A full-height handle stands in front of a freezer door, and one of these parts ties each of its ends to the door's top or bottom edge; the same part should serve both, 4,000 a year. Measured from the door's free edge (x) and its front face (y, positive backward), the handle's end has M4 threads at (11, −55.5) and (29, −34.5) within an outline of 27 × 30 with one 12 mm corner, and the door's edge has M5 threads at (15.5, 16) and (39.5, 16). Only 8 mm is free above the door, screw heads included, the door is 40 thick, and a user may pull an iced door with 200 N at one end of the handle; hands and disinfectant touch it daily.

All four threads face the same way, so a flat plate joins them. The same plate fits both ends: its underside lies on the door's top edge, or its upper face against the bottom edge. It is laser cut from 2.28 stainless steel and tumbled to take off sharp edges, with no coating to wear under disinfectant.

The pull acts in the plate's own plane. Across the rear handle hole about 24 mm of width remains, so 200 N gives 200 / (24 × 2.28) = 3.7 MPa. With an M5 button head of 2.75 the stack is 5.0 high, inside the 8 available.

The front end follows the handle's outline, with the same 12 mm corner, so nothing stands proud. Behind it the plate widens to 50 to take the two door screws 24 apart, and reaches 34 over the door's edge. Holes of 4.5 and 5.5 let the handle be lined up before tightening.

The part in FreeCAD (millimetres):

```python
"""Handle bracket.

The origin is the handle's front corner that is rounded to 12: 33.5 in from the door's free edge
and 60 before its front face. z = 0 is the plate's underside.
GRIP_X, GRIP_Y and GRIP_NUT are measured from the middle of the door's width and from its front face.
"""

import FreeCAD as App
import Part
from FreeCAD import Vector

PLATE_T = 2.28
NUT_PITCH = 24
GRIP_X, GRIP_Y, GRIP_W, GRIP_D, GRIP_R, GRIP_WALL = -264, -60, 27, 30, 12, 4.5
GRIP_PORTS = [(GRIP_WALL - GRIP_W, GRIP_WALL), (-GRIP_WALL, GRIP_D - GRIP_WALL)]
GRIP_NUT = (-270, 16)
CLEAR = {3: 3.4, 4: 4.5, 5: 5.5, 6: 6.6, 8: 9}


def holes(d, points, reach=8):
    return [Part.makeCylinder(d / 2, 2 * reach, Vector(px, py, -reach)) for px, py in points]


def upright_edges(shape):
    """The edges through the plate's thickness, nearest the origin first."""
    edges = [e for e in shape.Edges if e.BoundBox.ZLength > PLATE_T / 2]
    return sorted(edges, key=lambda e: e.CenterOfMass.Length)


NUT_HOLES = (-NUT_PITCH / 2, NUT_PITCH / 2)

x, y = GRIP_NUT[0] - GRIP_X, GRIP_NUT[1] - GRIP_Y
points = [(-GRIP_W, 0), (0, 0), (0, GRIP_D - 5), (x + 25, -GRIP_Y), (x + 25, y + 18), (x - 25, y + 18), (x - 25, -GRIP_Y)]
outline = Part.makePolygon([Vector(px, py, 0) for px, py in points + points[:1]])
bracket = Part.Face(outline).extrude(Vector(0, 0, PLATE_T))
bracket = bracket.makeFillet(GRIP_WALL, upright_edges(bracket)[1:])
bracket = bracket.makeFillet(GRIP_R, upright_edges(bracket)[:1])
bracket = bracket.cut(holes(CLEAR[4], GRIP_PORTS))
bracket = bracket.cut(holes(CLEAR[5], [(x + k, y) for k in NUT_HOLES]))

result = bracket
Part.show(result)
```
